- **Purpose:** keep debris off a rope drive under a pallet robot, and stop the rope ends dropping out of their anchor.
- **Datum:** x = 0 at the rope anchor's middle; y = 0 at the robot's centreline; z = 0 at the ground.
- **Ropes:** 2 mm, at y = 145, z = 27.
- **Sheaves:** 47 mm across, 8 wide, at x = -155 and 770 with the drive home; lowest point z = 25.5.
- **Anchor:** 44 mm long, reaching y = 150, with its underside at z = 24. The ropes sit in a slot that is open below.
- **Fixing:** tapped M4 holes in the robot's floor, underside z = 30, at y = 80 and x = -140, 160, 460 and 760.
- **Room:** moving fork parts at y = 153; keep at least 15 mm above the ground.
- **Handing:** the other side of the robot is a mirror image.
- 400 a year.

One flat strip can do both jobs if its top lies exactly at the anchor's underside. I put it at z = 24, on 6 mm spacers under the floor. There it closes the anchor's slot and clears the sheaves by 1.5 mm.

The guard is 3 mm S235, laser-cut and powder coated. Its underside is 21 mm above the ground, and countersunk screws keep it flush. The strip is 984 mm long, which covers both sheaves at home, and 23 mm wide, from y = 128 to 151. That leaves 2 mm to the fork.

The fixing holes lie well inboard, so four ears, 30 mm wide, reach in to them. Spaced 300 mm apart, they hold the strip up along its length.

Ears and holes are symmetrical about the middle. Turned round, the same guard fits the other side.

The part in FreeCAD (millimetres):

```python
"""Rope guard, the way up it is fitted. Its origin lies at x = 310, y = 0, z = 21 of the brief: the guard's middle, at its underside."""

import FreeCAD as App
import Part
from FreeCAD import Vector

ROPE_GUARD_L = 984
ROPE_GUARD_Y = (128, 151)
ROPE_GUARD_T = 3
ROPE_GUARD_SCREWS = [(x, 80) for x in (-450, -150, 150, 450)]
CLEAR = {3: 3.4, 4: 4.5, 5: 5.5, 6: 6.6, 8: 9, 10: 11}
SUNK_HEAD = 2.24


def about(middle, length):
    return middle - length / 2, middle + length / 2


def panel(xs, ys, r):
    """A plate with rounded corners, from edge to edge."""
    box = Part.makeBox(xs[1] - xs[0], ys[1] - ys[0], ROPE_GUARD_T, Vector(xs[0], ys[0], 0))
    upright = [e for e in box.Edges if e.BoundBox.ZLength > ROPE_GUARD_T / 2]
    return box.makeFillet(r, upright)


def countersunk(shape, size, starts, depth):
    """Seats for ISO 10642 screws."""
    head, hole = SUNK_HEAD * size / 2, CLEAR[size] / 2
    for x, y in starts:
        shape = shape.cut(Part.makeCylinder(hole, depth, Vector(x, y, 0)))
        shape = shape.cut(Part.makeCone(head, hole, head - hole, Vector(x, y, 0)))
    return shape


# it lies under the ropes' lower run and both sheaves
guard = panel(about(0, ROPE_GUARD_L), ROPE_GUARD_Y, r=4)
# the tabs' upper ends lie within the long strip
tabs = [panel(about(x, 30), (y - 10, sum(ROPE_GUARD_Y) / 2), r=4) for x, y in ROPE_GUARD_SCREWS]
guard = guard.multiFuse(tabs).removeSplitter()
guard = countersunk(guard, 4, ROPE_GUARD_SCREWS, ROPE_GUARD_T)

result = guard
Part.show(result)
```
